A delivery robot's drive wheel hangs on a swinging rocker made of two steel cheeks. This part joins the cheeks and takes the suspension spring. 300 are needed a year.
- Datum: the rocker's pivot axis. The spring's lower end rests 28 mm above it and 136 behind it.
- The cheeks are 4 thick with 50 between them, and may be cut to suit. Nothing may stand out beyond their outer faces.
- Spring: 25 outside, 19 inside, up to 70 N.
- A fixed upright guide bolt of 10 diameter passes through the middle of the spring and of this part.
- The rocker swings 4.6° down and 1.4° up from level. At each end this part meets a rubber buffer, 16 outside, around the bolt.
- Worst case: the robot heels onto one wheel, which puts 380 N on the spring and the upper buffer together.
- Indoors, with splashes from mopping.

The cheeks are welded steel, so this is a flat piece of the same kind: 4 mm S235, laser cut and welded between them. The rocker is painted after welding, against the splashes. The body is 50 x 40 and fills the gap. A tab 16 wide at each end enters a slot in the cheek, so the part places itself for welding. Over the tabs it measures 57, half a millimetre short of each outer face, so the tabs don't stand out. The welds are fillets inside the gap, where the body's ends meet the cheeks, as a bead over the tabs would stand out.

The guide bolt stands still while the seat swings. At 4.6° the seat shifts about 2 mm along the robot, so the hole is a slot, 17 long and 11 wide, with 3.5 to spare each way. It can't be much longer, as the spring's inside is 19. Across, the buffer still lands on 2.5 mm of metal either side.

With 380 N in the middle of the 50 mm span, the 23 mm of width left beside the slot sees 380 x 50 / 4 / 61 = 78 MPa.

The model, in FreeCAD:

```python
"""Spring seat. The origin is the middle of its underside, 24 above the pivot axis and 136 behind it; x runs across the robot, y backward, z up."""

import FreeCAD as App
import Part
from FreeCAD import Vector

CHEEK_T, INNER_X, OUTER_X = 4, 137, 191  # INNER_X and OUTER_X are the cheeks' inboard faces, from the robot's middle
CHEEK_GAP = OUTER_X - INNER_X - CHEEK_T
SEAT_W = 40
SEAT_TAB = 16
GUIDE_D = 10


def plate(length, width):
    return Part.makeBox(length, width, CHEEK_T, Vector(-length / 2, -width / 2, 0))


seat = plate(CHEEK_GAP, SEAT_W)
tabs = plate(OUTER_X - INNER_X + CHEEK_T - 1, SEAT_TAB)

# Guide slot, long in y
r = (GUIDE_D + 1) / 2
end = (GUIDE_D + 7) / 2
y = end - r
slot = Part.Wire([
    Part.LineSegment(Vector(r, -y, 0), Vector(r, y, 0)).toShape(),
    Part.Arc(Vector(r, y, 0), Vector(0, end, 0), Vector(-r, y, 0)).toShape(),
    Part.LineSegment(Vector(-r, y, 0), Vector(-r, -y, 0)).toShape(),
    Part.Arc(Vector(-r, -y, 0), Vector(0, -end, 0), Vector(r, -y, 0)).toShape(),
])
guide = Part.Face(slot).extrude(Vector(0, 0, CHEEK_T))

result = seat.fuse(tabs).removeSplitter().cut(guide)
Part.show(result)
```
